A robot arm hangs from this fixed foot. Datum: mounting face and J1 axis, z down, y forward.
- Mount: four M16 on a 290 mm square; 12 mm dowels at (154, 108) and (−154, −108).
- J1 reducer: 170 mm spigot, face at z = 237, nine M12 on 142 mm, driven from inside.
- Cable tube: 72 mm through the reducer's seat. Its 100 mm flange sits inside at z = 218, with four M5 on 86 mm.
- Connector plate: 186 × 176 mm, upright at y = −170, centred at z = 122. M5 screws stand 85 mm to each side, at heights 0 and ±62. Clear opening 140 × 135 mm.
- Eight leads, up to 16 mm thick, loop once inside.
- Earth: an M5 × 8 screw holds the lug on bare iron inside the deck, at (−10, −57) and z = 218.
- Zero of J1: a gauge's 4 mm pin enters 6 mm toward the axis, at (125, −83) and z = 224.
- Load: 230 kg hanging, 3,900 N m of tilt.
- Stop: a 25 mm pin at radius 150, forward at zero and ending at z = 243, must be met between 170 and 173° each way, with 20 kN.
- 60 a year.

A hollow foot with seats on three sides suits a sand casting round one core. Grey iron is stiff and fills the shape well.

The foot is 343 mm square and 22 mm thick. Above it a round shell tapers from 169 to 149 mm radius, with walls of about 12.5 mm or more. Tilt stresses it by only some 4 MPa, so casting and stiffness set the wall. The hollow, about 300 mm wide, takes the loop of leads.

The deck is machined on both sides to 19 mm, between reducer and tube flange. A box at the rear gives the connector plate a flat face, with a window of 150 × 140 mm and thick sides for the threads.

The stop is a cast lug, 20 wide, 34 long and 16 high, over the box. The pin meets it at 171.4°, and 20 kN bends its root with about 84 MPa. The dowel hole at (−154, −108) is round and the one at (154, 108) a slot, so that the first dowel only clocks the arm.

The part in FreeCAD (millimetres):

```python
"""Base."""

import math
import FreeCAD as App
import Part
from FreeCAD import Vector

X, Y, Z = Vector(1, 0, 0), Vector(0, 1, 0), Vector(0, 0, 1)


def pos(x=0, y=0, z=0):
    return App.Placement(Vector(x, y, z), App.Rotation())


def rot(axis, angle):
    return App.Placement(Vector(), App.Rotation(axis, angle))


def ring(circle, count, start=0):
    """Points on a bolt circle."""
    return [polar(circle / 2, start + 360 * k / count) for k in range(count)]


def polar(radius, angle):
    return radius * math.cos(math.radians(angle)), radius * math.sin(math.radians(angle))


def corners(x, y):
    return [(x, y), (-x, y), (-x, -y), (x, -y)]


def on(plane, points):
    """Seats at these points of a plane."""
    return [plane * pos(*point) for point in points]


def back(plane):
    """The same plane, seen from its other side."""
    return plane * rot(X, 180)


def radial(plane, radius, *angles):
    """Seats on a cylinder about the plane's z."""
    return [plane * rot(Z, angle) * pos(radius) * rot(Y, 90) for angle in angles]


PITCH = {3: 0.5, 4: 0.7, 5: 0.8, 6: 1, 8: 1.25, 10: 1.5, 12: 1.75, 16: 2, 20: 2.5}  # ISO 261
CLEARANCE = {3: 3.4, 4: 4.5, 5: 5.5, 6: 6.6, 8: 9, 10: 11, 12: 13.5, 16: 18, 20: 22}  # ISO 273
LEAD_IN, SEAL_LEAD = (0.5, 45), (1.5, 30)  # depth and angle to the axis; the second where a seal passes
DRAFT = 1.5
GAUGE_HOLE = (4, 6)  # reamed, one on each side of a joint: at the joint's zero a two-pin gauge enters both
J1_CARRIER = 170
FOOT, FOOT_THICK, FOOT_HOLES = 343, 22, 290
BASE_HEIGHT, BASE_WALL, BASE_DECK = 240, 11, 22
BASE_FLARE = [(FOOT_THICK - 4, 169), (60, 162), (BASE_HEIGHT, 149)]  # z, radius
BASE_BOX, BASE_WINDOW = 206, (150, 140)
BASE_BACK = pos(0, -170, 122) * rot(X, 90)
BASE_INSIDE = back(pos(z=BASE_HEIGHT - BASE_DECK))
J1_FACE = pos(z=BASE_HEIGHT - 3)
BASE_DOWELS = [(FOOT_HOLES / 2 + 9, 108), (-FOOT_HOLES / 2 - 9, -108)]
BASE_DOWEL, BASE_SLOT_DEPTH = 12, 12
BASE_SLOT = (BASE_DOWEL + 1, BASE_DOWEL + 0.02)  # over the first dowel, which only clocks the arm
# Screws: size, length, grip and seats. A seat lies on the tapped face, with z toward the head; grip is what the screw clamps.
BASE_BOLTS = (16, 50, FOOT_THICK - 2, on(pos(), corners(FOOT_HOLES / 2, FOOT_HOLES / 2)))
J1_CARRIER_SCREWS = (12, 35, BASE_DECK - 3, on(back(J1_FACE), ring(142, 9)))
J1_PASSAGE = 72
J1_STOP_RADIUS, J1_LUG, J1_LUG_PAD = 150, (20, 34, 16), (64, 46)  # met 1.4 degrees past the ends of the range
BASE_GAUGES = radial(pos(z=224), 150, -33.75)
J1_TUBE_SCREWS = (5, 14, 6, on(BASE_INSIDE, ring(86, 4, 45)))
PLATE_THICK = 3
PLATE_SCREWS = (5, 12, PLATE_THICK, on(BASE_BACK, corners(85, 62) + [(85, 0), (-85, 0)]))
TOOLING_HOLE = 8.5
TERMINAL = 1.7
SPRING_WASHER = (9.2, 5.1, 1.2)
EARTH_SCREWS = (5, 8, TERMINAL + SPRING_WASHER[2], [BASE_INSIDE * rot(Z, 100) * pos(58)])


def joined(arcs):
    """Closed wire of arcs with straight lines between them."""
    edges = []
    for arc, following in zip(arcs, arcs[1:] + arcs[:1]):
        start = arc.valueAt(arc.LastParameter)
        end = following.valueAt(following.FirstParameter)
        edges += [arc, Part.makeLine(start, end)]
    return Part.Wire(edges)


def outline(x0, x1, y0, y1, radius, z=0):
    """Rectangle with round corners."""
    left, right, front, rear = x0 + radius, x1 - radius, y0 + radius, y1 - radius
    centres = [(right, rear, 0), (left, rear, 90), (left, front, 180), (right, front, 270)]
    return joined([Part.makeCircle(radius, Vector(x, y, z), Z, angle, angle + 90) for x, y, angle in centres])


def block(z, x0, x1, y0, y1, height, radius):
    """Upright block with round corners and drafted sides."""
    inset = height * math.tan(math.radians(DRAFT))
    bottom = outline(x0, x1, y0, y1, radius, z)
    top = outline(x0 + inset, x1 - inset, y0 + inset, y1 - inset, radius - inset, z + height)
    return Part.makeLoft([bottom, top], True, True)


def spun(profile):
    """Revolves a closed profile of (diameter, z) about z."""
    points = [Vector(d / 2, 0, z) for d, z in profile]
    return Part.Face(Part.makePolygon(points + points[:1])).revolve(Vector(), Z, 360)


def flare(lead):
    """How far a lead-in widens its bore on each side."""
    return lead[0] * math.tan(math.radians(lead[1]))


def bore(plane, *steps, lead=LEAD_IN):
    """A stepped bore of (diameter, depth) under the plane, with a lead-in at its mouth; a third value gives a step a lead-in of its own."""
    profile, top = [(0, 0)], 0
    for diameter, depth, *own in steps:
        lead = own[0] if own else lead
        profile += [(diameter + 2 * flare(lead), -top), (diameter, -top - lead[0])] if lead else [(diameter, -top)]
        profile, top, lead = profile + [(diameter, -depth)], depth, 0
    return spun(profile + [(0, -top)]).transformed(plane.toMatrix())


def holes(seats, diameter, low, high):
    """Cylinders from low to high along the z of each seat."""
    cylinder = Part.makeCylinder(diameter / 2, high - low, Vector(0, 0, low))
    return [cylinder.transformed(seat.toMatrix()) for seat in seats]


def tapped(part, screws):
    """Tapped blind holes for the screws, with the core hole two pitches deeper."""
    size, length, grip, seats = screws
    depth = math.ceil(length - grip + 1.5 * PITCH[size])
    part = part.cut(holes(seats, size, -depth, 0))
    return part.cut(holes(seats, size - PITCH[size], -depth - 2 * PITCH[size], 0))


def cleared(part, screws):
    """Clearance holes for the screws."""
    size, length, grip, seats = screws
    return part.cut(holes(seats, CLEARANCE[size], -1, grip))


def dowel_slot(seat, locator, depth, size):
    """A slot that rises from the seat and points at the joint's round locator."""
    length, width = size
    offset = (length - width) / 2
    wire = joined([
        Part.makeCircle(width / 2, Vector(offset, 0, 0), Z, -90, 90),
        Part.makeCircle(width / 2, Vector(-offset, 0, 0), Z, 90, 270),
    ])
    toward = locator.Base - seat.Base
    angle = math.degrees(math.atan2(toward.y, toward.x))
    return Part.Face(wire).extrude(Vector(0, 0, depth)).transformed((seat * rot(Z, angle)).toMatrix())


def base_body():
    foot = block(0, -FOOT / 2, FOOT / 2, -FOOT / 2, FOOT / 2, FOOT_THICK, 22)
    shell = spun([(0, BASE_FLARE[0][0]), *[(2 * r, z) for z, r in BASE_FLARE], (0, BASE_HEIGHT)])
    shell = shell.rotated(Vector(), Z, -90)
    shell = shell.makeFillet(10, [e for e in shell.Edges if e.BoundBox.ZMin > BASE_HEIGHT - 1])
    box = block(FOOT_THICK, -BASE_BOX / 2, BASE_BOX / 2, -178, -100, BASE_HEIGHT - 2 * FOOT_THICK, 6)
    body = foot.fuse(shell).removeSplitter().fuse(box).removeSplitter()
    # flat back
    body = body.cut(Part.makeBox(400, 30, 300, Vector(-200, BASE_BACK.Base.y - 30, -20)))
    (width, length, height), rear = J1_LUG, -J1_STOP_RADIUS - J1_LUG[1] / 2
    pad = block(BASE_HEIGHT - FOOT_THICK, -J1_LUG_PAD[0] / 2, J1_LUG_PAD[0] / 2, rear - 2, rear + J1_LUG_PAD[1], FOOT_THICK, 6)
    lug = block(BASE_HEIGHT, -width / 2, width / 2, rear, rear + length, height, 3)
    return body.fuse(pad).removeSplitter().fuse(lug).removeSplitter()


def base_room():
    deck = BASE_HEIGHT - BASE_DECK - 3
    room = spun([(0, 0), (2 * (BASE_FLARE[1][1] - BASE_WALL) + 6, 0), (2 * (BASE_FLARE[2][1] - BASE_WALL), deck), (0, deck)])
    room = room.makeFillet(10, [e for e in room.Edges if e.BoundBox.ZMin > deck - 1])
    width, height = BASE_WINDOW
    window = Part.Face(outline(-width / 2, width / 2, -height / 2, height / 2, 14)).extrude(Vector(0, 0, -70))
    return room.fuse(window.transformed(BASE_BACK.toMatrix())).removeSplitter()


base = base_body().cut(base_room())
base = base.cut(bore(pos(z=BASE_HEIGHT), (J1_CARRIER, 3), (J1_PASSAGE, 30)))
base = base.cut(bore(BASE_INSIDE * pos(z=4), (170, 4), (J1_PASSAGE, 10, SEAL_LEAD), lead=0))
base = base.cut(holes(BASE_GAUGES, GAUGE_HOLE[0], -GAUGE_HOLE[1], 1))
base = cleared(base, J1_CARRIER_SCREWS)
base = cleared(base, BASE_BOLTS)
base = base.cut(holes(BASE_BOLTS[3], 32, BASE_BOLTS[2], BASE_BOLTS[2] + 5))
clock, locator = on(pos(), BASE_DOWELS)
base = base.cut(holes([locator], BASE_DOWEL, 0, FOOT_THICK))
base = base.cut(holes([clock], TOOLING_HOLE, 0, FOOT_THICK))
base = base.cut(dowel_slot(clock, locator, BASE_SLOT_DEPTH, BASE_SLOT))
base = tapped(base, J1_TUBE_SCREWS)
base = tapped(base, PLATE_SCREWS)
base = tapped(base, EARTH_SCREWS)

result = base.removeSplitter()
Part.show(result)
```
